- Holds a sewer camera and swings it 135 degrees each way between two arms.
- Datum: middle of the swing axis, x along it.
- Arms: inner faces at x ±15.8. Their base stands 23 mm behind the axis.
- Stub shafts: 10 mm, pressed in from x ±15.5 to ±8.8, O-ring at x ±11.25, locking dimple facing forward at x ±13.5. The one on the -x side is hollow and brings lamp leads, which must go forward.
- Stop pin in the -x arm: 2.5 mm, 10.5 mm behind the axis, reaching x -14.5.
- Camera: 21.5 mm round, two flats 17.1 mm apart, ends 13 mm behind the axis, 2.9 mm key pin 6 mm above it.
- Front bezel: seats 10.2 mm ahead of the axis, 21.94 mm spigot 3.5 mm long with O-ring, four M1.6 screws on 14.3 mm radius, 30 degrees off level.
- 0.37 N m peak, 1 bar, knocks. 200 a year.

A body that turns between close walls should be round about its axis. A 22 mm radius sphere clears the base by 1 mm at every angle. Flats at x ±15.5 leave 0.3 mm to each arm.

The camera's flats face the stub shafts. The room is 17.4 mm wide there, which leaves each shaft a seat 6.8 mm long; a plain round room would leave 4.6. M2 screws from the front face enter the dimples and take the torque, and the bezel covers them.

On its way in, each O-ring has to pass that screw's hole. A flute 0.4 mm deep, with a round end, carries it past the thread's edge.

The stop groove in the -x face is 2.9 mm wide and spans 137 degrees each way, so with its play the pin stops the ball about 3 degrees beyond its range. A 3 mm channel takes the lamp leads forward.

Sphere and cross bore are turned in 6061-T6, the camera's room and the groove milled, and all is anodised.

The part in CadQuery (millimetres):

```python
"""Camera ball."""

import math
import cadquery as cq

PITCH = {1.6: 0.35, 2: 0.4, 2.5: 0.45, 3: 0.5, 4: 0.7, 5: 0.8, 6: 1}
LEAD = 0.5  # lead-in of seats and shaft ends
TIGHT = 0.02
SWING_RANGE = 135
BALL_R, BALL_HALF, BALL_FACE, BALL_BORE, BALL_FLOOR = 22, 15.5, 10.2, 22, 13
CAMERA_R, CAMERA_FLAT, CAMERA_CORNER, LEAD_CHANNEL = 10.9, 8.7, 2.6, (3, 8.5)  # the camera's room; the lamp leads pass beside it: diameter and place
BEZEL_SCREW_ANGLES = (30, 150, 210, 330)
BEZEL_SCREW_R = 14.3
TRUNNION_SPIGOT = 10
TRUNNION_SEAT = TRUNNION_SPIGOT - TIGHT
TRUNNION_LOCK = (13.5, 1.3)
LOCK_RELIEF_R, LOCK_RELIEF_DEPTH = 3, 0.4  # a flute in the seat lets the trunnion's O-ring pass the set screw's hole
LOCK_RELIEF_Y = LOCK_RELIEF_R - LOCK_RELIEF_DEPTH - TRUNNION_SEAT / 2
STOP_R, STOP_PIN = 10.5, (2.5, 6)


def across(y, z=0):
    """The plane square to the y axis, at y. Its sketches read (x, z) and extrude forward."""
    return cq.Workplane("XZ", origin=(0, y, z))


def polar(r, angle):
    return r * math.cos(math.radians(angle)), r * math.sin(math.radians(angle))


def hole(places, *steps):
    """Cutters for a stepped hole of (diameter, depth) at each point of a workplane."""
    closed = [(0, steps[0][1]), *steps] + ([(0, steps[-1][1])] if steps[-1][0] else [])
    cutter = (
        cq.Workplane("XZ")
        .polyline([(d / 2, -depth) for d, depth in closed])
        .close()
        .revolve(360, (0, 0), (0, 1))
        .val()
    )
    return places.eachpoint(lambda loc: cutter.moved(loc), True)


def drilled(places, d, depth):
    return hole(places, (d, 0), (d, depth), (0, depth + 0.3 * d))


def tapped(places, d, depth):
    """A blind thread, with two pitches of tap drill beneath it."""
    core, end = d - PITCH[d], depth + 2 * PITCH[d]
    return hole(places, (d, 0), (d, depth), (core, depth), (core, end), (0, end + 0.3 * core))


def mouth(d, depth=0, lead=LEAD):
    """The lead-in of a seat, as steps of a hole."""
    return (d + 2 * lead, depth), (d, depth + lead)


BEZEL_PLACES = [polar(BEZEL_SCREW_R, angle) for angle in BEZEL_SCREW_ANGLES]
SPIGOT, CAMERA_PIN_Z = 3.5, 6


def camera_room(depth):
    """A round with two flats, which leave the trunnions their long seats"""
    flats = across(BALL_FLOOR).rect(2 * CAMERA_FLAT, 2 * BALL_BORE).extrude(depth)
    return (
        across(BALL_FLOOR)
        .circle(CAMERA_R)
        .extrude(depth)
        .intersect(flats)
        .edges("|Y")
        .fillet(CAMERA_CORNER)
    )


ball = (
    cq.Workplane("XY")
    .sphere(BALL_R)
    .rotate((0, 0, 0), (0, 1, 0), 90)
    .intersect(
        cq.Workplane("XY", origin=(0, -BALL_FACE, 0))
        .box(2 * BALL_HALF, 2 * BALL_R, 3 * BALL_R, centered=(True, False, True))
    )
)

ball = (
    ball
    .cut(hole(across(-BALL_FACE), *mouth(BALL_BORE), (BALL_BORE, SPIGOT + 0.3)))  # for the bezel
    .cut(tapped(across(-BALL_FACE).pushPoints(BEZEL_PLACES), 1.6, 5.2))
    .cut(
        across(-BALL_FACE)
        .pushPoints([(TRUNNION_LOCK[0], 0), (-TRUNNION_LOCK[0], 0)])
        .circle(2 / 2)
        .extrude(-BALL_FACE)
    )  # M2 for the trunnions' set screws, under the bezel
    .cut(
        across(-BALL_FACE)
        .center(-LEAD_CHANNEL[1], 0)
        .circle(LEAD_CHANNEL[0] / 2)
        .extrude(-BALL_FACE)
    )
    .cut(camera_room(BALL_FLOOR + BALL_FACE))
    .cut(drilled(across(BALL_FLOOR, CAMERA_PIN_Z), 3, 2.5))
)

ball = ball.cut(
    hole(
        cq.Workplane("YZ", origin=(BALL_HALF, 0, 0)),
        *mouth(TRUNNION_SEAT, lead=0.3),
        (TRUNNION_SEAT, 2 * BALL_HALF - 0.3),
        (TRUNNION_SEAT + 0.6, 2 * BALL_HALF),
    )
)

# each flute's round end leads the ring into the seat
flute = (
    cq.Workplane("XY")
    .moveTo(TRUNNION_LOCK[0] - LOCK_RELIEF_R, LOCK_RELIEF_Y)
    .threePointArc(
        (
            TRUNNION_LOCK[0] - LOCK_RELIEF_R * math.sqrt(0.5),
            LOCK_RELIEF_Y + LOCK_RELIEF_R * math.sqrt(0.5),
        ),
        (TRUNNION_LOCK[0], LOCK_RELIEF_Y + LOCK_RELIEF_R),
    )
    .lineTo(BALL_HALF, LOCK_RELIEF_Y + LOCK_RELIEF_R)
    .lineTo(BALL_HALF, LOCK_RELIEF_Y)
    .close()
    .revolve(360, (0, LOCK_RELIEF_Y), (1, LOCK_RELIEF_Y))
)
ball = ball.cut(flute).cut(flute.mirror("YZ"))

# for the stop pin
reach = SWING_RANGE + 2  # with the groove's play, the pin stops the ball three degrees past its range
groove = STOP_PIN[0] + 0.4
inner, outer = STOP_R - groove / 2, STOP_R + groove / 2
ball = ball.cut(
    cq.Workplane("YZ", origin=(-BALL_HALF, 0, 0))
    .moveTo(*polar(outer, -reach))
    .threePointArc((outer, 0), polar(outer, reach))
    .tangentArcPoint(polar(inner, reach), relative=False)
    .threePointArc((inner, 0), polar(inner, -reach))
    .tangentArcPoint(polar(outer, -reach), relative=False)
    .close()
    .extrude(1.3)
)

result = ball
```
